On a palletizing robot's wrist, a bundle of cables has to be held up beside the motors before it loops over to the hollow tool axis. Design the upright that holds it. It stands on a level steel shelf, 6 mm thick, with a 9 mm hole for one M8 screw from below. From the shelf's top, the bundle is tied at 227 mm, with an ordinary cable tie that must not slip up or down. Allow 50 N sideways at the tie when the wrist jerks. Nothing limits its height. The wrist is the worst place on the arm for weight, and the air is dusty and damp. One per robot, so 500 a year.

A plain round bar does this: 6061 aluminium, 25 mm in diameter, sawn to 250 mm, tapped and black anodised against damp. It weighs 0.32 kg. The upper tie hole ends at 239 mm, which leaves 11 mm of bar over it. More length would carry nothing, and every 100 mm of it would add 0.13 kg where weight hurts most.

50 N at 227 mm bends it with 11.4 N m, or 7 MPa at the foot, and moves the tie by 0.15 mm. A thinner bar would be strong enough, but the diameter is also the foot's bearing face, and one central M8 screw has to keep the post upright on it. The thread is 20 mm deep, so an M8 × 20 screw through the 6 mm shelf engages 14 mm and cannot bottom.

Two 6 mm cross holes lie 9 mm above and below the tie's height. The tie is threaded through both, so it cannot slide along the bar.

The part in OpenSCAD (millimetres):

```openscad
// Cable post.

$fn = 96;

cable_post = [25, 250];  // diameter and length, which ends 11 over the upper tie hole
post_tie = 227;
tie_pitch = 18;
tie_hole = 6;

// M8 thread in the foot
tap = 8;
pitch = 1.25;
tap_drill = 6.8;
tap_depth = 20;
drill_depth = tap_depth + 3 * pitch;  // blind holes are drilled three pitches deeper than the thread

eps = 1;

// A tapped blind hole, up from z = 0, with the cone that the drill leaves.
module tapped_hole() {
    rotate_extrude()
        polygon([
            [0, -eps],
            [tap / 2, -eps],
            [tap / 2, tap_depth],
            [tap_drill / 2, tap_depth],
            [tap_drill / 2, drill_depth],
            [0, drill_depth + 0.3 * tap_drill]
        ]);
}

// The thread in its foot, and two cross holes for a cable tie.
module cable_post_holes() {
    tapped_hole();
    for (side = [-1, 1])
        translate([0, 0, post_tie + side * tie_pitch / 2])
            rotate([90, 0, 0])
                cylinder(d = tie_hole, h = cable_post[0] + 2 * eps, center = true);
}

difference() {
    cylinder(d = cable_post[0], h = cable_post[1]);
    cable_post_holes();
}
```
